To set a robot axis to zero, a fitter drops a 6 mm square gauge key across two notches, one on each link. After assembly the links can stand up to 0.1 mm off at that spot, either way. One of the two notches must therefore be adjustable, and then stay put for years. That is your part.

Dimensions are from the midpoint between its two fixing threads.
- Threads: M3, 16 mm apart, 6 mm deep, for socket screws with 5.5 mm heads.
- Other link: its notch faces yours across an edge 6 mm above the line of the threads. The key must enter at least 4 mm below that edge.
- Flat seat: 28 mm long, and 14 mm high, of which 6 mm is above the threads.
- Slot in the seat, behind your plate: 6 mm wide, midway between the threads, from 1 mm above their line upward. The key enters it too, and it can't shift.

There is no load but the key. Splash and fingers reach it. Two axes of each arm use one, so we need 800 a year.

The adjustment comes from the screw holes. At 3.4 mm on M3 they let the plate slide 0.2 mm each way, twice the error expected, and the heads still cover them. The fitter sets the notch on the key, then tightens. But this fails with a 6 mm slot behind the plate: with the links 0.1 mm off, slot and other notch leave only 5.9 mm for the 6 mm key. The designers of the base and the lower arm, which carry the plates, are therefore asked to widen that slot to 8 mm. At 7 mm, the 2.5 mm corners that the cutter leaves in the arm's slot would stop the key 3.9 mm below the edge, where it must reach 4 mm.

The notch is 6.1 mm wide and 5 mm deep, open at the upper edge. Between it and each screw head there is over 2 mm, so the key clears the heads.

The plate is 24 × 12 mm, which fits the seat with room to shift. It is laser-cut from 1.9 mm S235, and the cut makes outline, holes and notch in one go, so they keep their places to each other. Tumbling takes off the burrs that would hold the key up. It is zinc plated, as a thick paint film would narrow the notch. Even zinc, at about 0.01 mm on each flank, takes 0.02 mm off its width, and in a notch cut to the key's own 6 mm the key would jam. Cut 6.1 mm wide, it keeps 0.08 mm of play, and still 0.03 mm if the laser cuts it 0.05 mm narrow.

The model, in CadQuery, has the plate alone, without the links and their slots:

```python
"""Zero plate."""

import cadquery as cq

SHEET = 1.9
CLEARANCE = {3: 3.4, 4: 4.5, 5: 5.5, 6: 6.6, 8: 9, 10: 11, 12: 13.5, 16: 17.5}
NOTCH, ZERO_PLATE_SIZE = 6, (24, 12)  # a 6 gauge key drops into the two notches of an axis at its zero
KEY_PLAY = 0.1  # in the plate's notch as cut; zinc takes 0.02 of it

ZERO_SCREWS = [(-8, 0), (8, 0)]


def make_zero_plate():
    notch = (
        cq.Workplane("XY", origin=(0, ZERO_PLATE_SIZE[1] / 2, 0))
        .rect(NOTCH + KEY_PLAY, 10)
        .extrude(SHEET)
        .edges("|Z")
        .fillet(0.5)
    )
    return (
        cq.Workplane("XY")
        .rect(*ZERO_PLATE_SIZE)
        .extrude(SHEET)
        .edges("|Z")
        .fillet(1)
        .faces(">Z")
        .workplane(origin=(0, 0, 0))
        .pushPoints(ZERO_SCREWS)
        .hole(CLEARANCE[3])
        .cut(notch)
    )


result = make_zero_plate()
```
